Five leads cross a robot's roll joint, which turns 190° each way, as a flat ribbon 32 mm wide, 2 thick and 1.3 m long. It winds like a clock spring round a turning shaft of 61.5 mm, and needs a smooth, fixed room to wind in. Measured along the shaft from the housing's wall, the free space is 108 mm across and 45 deep, with a 3 mm bevel round its corner at the wall. The wall has a 74 mm hole on the axis, 3 mm deep with a bearing behind it, and two 3.4 mm screw holes, 7 mm deep, at 25 left, 38 down and at 15 right, 42 up, reached from behind. The ribbon arrives on the left, 20 mm below the axis, heading upward. It comes up a channel in the housing that widens the free space there to 59 mm left of the axis, from 7 to 70 mm below it and from 4 to 43 mm off the wall. Loads are only the ribbon's rubbing; each of the 150 robots a year takes one.

The room has to hold the ribbon with space to wind and unwind. Inside 103 mm and outside the shaft there are π/4 × (103² − 61.5²) = 5,360 mm², and the ribbon fills 1,300 × 2 = 2,600, about half. The room is 33 mm wide for a 32 mm ribbon.

A drum with walls on both sides would trap a mould's core, since the 103 mm room lies behind a 63 mm bore; it would need a collapsing core or two pieces. Printed in PA12 it is one piece. Tumbling hardly reaches the inside, where the ribbon rubs, so the print is vapour smoothed.

The rim is 1.5 mm thick and the front wall 2. The back is 7 mm, so 13 mm screws through the housing's wall bite 6 mm and stay clear of the ribbon. A 73.6 mm spigot centres it in the 74 mm hole. At the left a thin tongue leaves a 5 mm mouth below it and leads the ribbon in along the rim.

The model, in build123d:

```python
"""Lead cassette. x runs forward along the shaft, with the housing's wall at x = 89; y is to the left, seen from behind, and z is up."""

import math
from build123d import *

def oblong(u0, v0, u1, v1, r=0):
    return [(u0, v0, r), (u1, v0, r), (u1, v1, r), (u0, v1, r)]


AXIS = (0, 0)
GAP = 0.4
CASSETTE_X, CASSETTE_FLOOR, CASSETTE_FRONT, CASSETTE_D, CASSETTE_ROOM, CASSETTE_BORE, CASSETTE_PILOT = 89, 96, 129, 106, 103, 63, 74
CASSETTE = [(CASSETTE_BORE, CASSETTE_X - 2), (CASSETTE_PILOT - GAP, CASSETTE_X - 2, 0.5), (CASSETTE_PILOT - GAP, CASSETTE_X), (CASSETTE_D, CASSETTE_X, 3.5), (CASSETTE_D, CASSETTE_FRONT + 2, 0.5), (CASSETTE_BORE, CASSETTE_FRONT + 2, 1),
            (CASSETTE_BORE, CASSETTE_FRONT), (CASSETTE_ROOM, CASSETTE_FRONT), (CASSETTE_ROOM, CASSETTE_FLOOR), (CASSETTE_BORE, CASSETTE_FLOOR)]
CASSETTE_SCREWS = [(25, -38), (-15, 42)]
WAYS = {"+X": (1, 0, 0), "-X": (-1, 0, 0), "+Y": (0, 1, 0), "-Y": (0, -1, 0), "+Z": (0, 0, 1), "-Z": (0, 0, -1)}
CUT = Mode.SUBTRACT
UP = (Align.CENTER, Align.CENTER, Align.MIN)


def way(side):
    return side.z_dir if isinstance(side, Plane) else Vector(WAYS[side])


def sheet(side, level):
    """The plane that a side's points are drawn on."""
    if isinstance(side, Plane):
        return side.offset(level)
    return {"X": Plane.YZ.offset(level), "Y": Plane.XZ.offset(-level), "Z": Plane.XY.offset(level)}[side[-1]]


def at(side, level, point=AXIS, turn=0):
    """The place on a face, with z pointing out of it."""
    plane = sheet(side, level)
    return Plane(plane.from_local_coords((*point[:2], 0)), plane.x_dir, way(side)).location * Rot(0, 0, turn)


def sketch(points):
    """An outline with rounded corners."""
    corners = []
    for k, p in enumerate(points):
        here, r = Vector(p[:2]), p[2] if len(p) > 2 else 0
        back, on = ((Vector(q[:2]) - here).normalized() for q in (points[k - 1], points[(k + 1) % len(points)]))
        half = math.radians(back.get_angle(on)) / 2
        corners.append((here + back * (r / math.tan(half)), here + (back + on).normalized() * (r / math.sin(half) - r), here + on * (r / math.tan(half))) if r else (here, None, here))
    edges = []
    for (a, middle, b), (following, _, _) in zip(corners, corners[1:] + corners[:1]):
        if middle is not None:
            edges.append(Edge.make_three_point_arc(a, middle, b))
        if (following - b).length > 1e-6:
            edges.append(Edge.make_line(b, following))
    face = Face(Wire(edges))
    return face if face.normal_at().Z > 0 else -face


def prism(outline, axis, start, end, mode=Mode.ADD, taper=0, edge=0):
    """An extrusion from start to end; edge rounds its far rim."""
    plane = sheet(axis, start)
    along = way(axis if isinstance(axis, Plane) else "+" + axis) * math.copysign(1, end - start)
    face = plane * sketch(outline)
    with BuildPart() as solid:
        extrude(face if face.normal_at().dot(along) > 0 else -face, abs(end - start), taper=taper)
        if edge:
            fillet(solid.faces().sort_by(Axis((0, 0, 0), along))[-1].edges(), edge)
    add(solid.part, mode=mode)


def rounds(axis, points, d, start, end, mode=Mode.ADD, far=None):
    """Cylinders at points, or cones that end with the diameter far."""
    side = axis if isinstance(axis, Plane) else "-+"[end > start] + axis
    with Locations(*[at(side, start, p) for p in points]):
        if far is None:
            Cylinder(d / 2, abs(end - start), align=UP, mode=mode)
        else:
            Cone(d / 2, far / 2, abs(end - start), align=UP, mode=mode)


def chamfered(profile):
    """A turned profile as (radius, place), with its chamfers."""
    points = []
    for k, p in enumerate(profile):
        here = Vector(p[0] / 2, p[1])
        near = [Vector(q[0] / 2, q[1]) for q in (profile[k - 1], profile[(k + 1) % len(profile)])]
        points += [here + (q - here).normalized() * p[2] for q in near] if len(p) > 2 else [here]
    return [(p.X, p.Y) for p in points]


def turned(profile, axis, point=AXIS, mode=Mode.ADD):
    place = at("+" + axis, 0, point)
    revolve(place * (Plane.XZ * sketch(chamfered(profile))), Axis(place.position, way("+" + axis)), mode=mode)


with BuildPart() as p:
    turned(CASSETTE, "X")
    prism(oblong(CASSETTE_ROOM / 2 - 8, -23, CASSETTE_D, 0), "X", CASSETTE_FLOOR, CASSETTE_FRONT, CUT)
    prism(oblong(CASSETTE_ROOM / 2, -18, CASSETTE_D / 2 - 0.1, 1, 0.6), "X", CASSETTE_FLOOR - 2, CASSETTE_FRONT + 1)  # the tongue that leads the ribbon in
    rounds("X", CASSETTE_SCREWS, 2.2, CASSETTE_X, CASSETTE_FLOOR, CUT)

result = p.part
```
